Our servo motor's shaft seal needs a track to run on, and the customer's pulley needs a shoulder to stop against. One piece should do both.

Datum is the motor's mounting face; the pulley must stop exactly in that plane. Behind it, the shaft is 25.01 mm across, and a circlip's front face lies 9.8 mm back. In front the shaft is 24 mm. The seal is a 30 x 47 x 7 lip seal between 0.5 and 7.5 mm back, with its lip at about 3 mm; it is pushed on from the front, over your part.

The shaft turns at 3000 rpm, and the pulley can push with 250 N. Coolant and grit reach the outer side of the lip. Nothing may leak between the piece and the shaft. 20,000 a year.

The lip rubs at 3.14 x 30 mm x 50 turns a second = 4.7 m/s, with grit at hand, so the track must be hard and finely ground. A separate ring in 100Cr6 allows that without hardening the shaft. It is turned from tube, hardened, then ground in the bore and on the track.

The bore is 24.97 mm, 0.04 mm tight on the shaft, which holds the ring and closes the leak path.

At 9.8 mm long it fills the space from the circlip to the mounting plane, and its front end is the pulley's shoulder. The 250 N push spreads over about 170 mm², only 1.5 MPa.

The front edge slopes down 0.5 mm over 1.2 mm, to 29 mm. That alone is not enough for the seal's lip to climb on safely: relaxed, the lip is 1 mm or more smaller than its track, so it can catch on the edge and be cut. A seal of this size asks for a lead-in that starts at about 27.5 mm, 1.5 mm less than this slope gives. A slope that long would end close to the lip's running line, so the seal is instead pushed on over a smooth fitting cone. The cone slides on the 24 mm shaft, stands against the ring's front end and widens from 27 to 29.2 mm. There it stands 0.1 mm proud of the ring's edge all round, so the lip passes over the edge without touching it. The cone is a tool of the assembly line and comes off once the seal is seated, so the model holds only the ring. The slope ends well ahead of the lip's running line. A 0.5 mm chamfer at the rear of the bore starts the press fit.

CAD program (build123d, mm):

```python
"""Seal sleeve. z = 0 is its rear end, on the circlip, and z points forward: the mounting face is at z = 9.8.

The Z_ constants count from the mounting face instead.
"""

from build123d import *

LEAD = 0.5
FRONT_BEARING = (25, 52, 15, 33.6)
Z_FRONT_BEARING = -26
BEARING_GRIP, PRESS_GRIP = 0.01, 0.04  # k5 seats, press fits
CLIP_T = 1.2
SLEEVE_D = 30
Z_CLIP = Z_FRONT_BEARING + FRONT_BEARING[2]
SLEEVE_W = -Z_CLIP - CLIP_T  # its end is the shaft's shoulder, in the plane of the flange face to IEC 60072


def outline(points, plane=Plane.XY):
    """A closed outline through (u, v), or (u, v, corner radius)."""
    with BuildSketch() as sketch:
        Polygon(*[p[:2] for p in points], align=None)
        for u, v, radius in (p for p in points if len(p) == 3):
            fillet(sketch.vertices().sort_by_distance((u, v, 0))[0], radius)
    return plane * sketch.sketch


def section(points):
    """The half section (r, z) of a round piece."""
    return outline(points, Plane.XZ)


def sleeve_points():
    # The front slope is too short for the seal's lip alone: the seal goes on over a fitting cone, 27 to 29.2 mm
    bore, track = (FRONT_BEARING[0] + BEARING_GRIP - PRESS_GRIP) / 2, SLEEVE_D / 2
    return [(bore, SLEEVE_W), (track - LEAD, SLEEVE_W), (track, SLEEVE_W - 1.2), (track, 0), (bore + LEAD, 0), (bore, LEAD)]


with BuildPart() as sleeve:
    revolve(section(sleeve_points()), Axis.Z)

result = sleeve.part
```
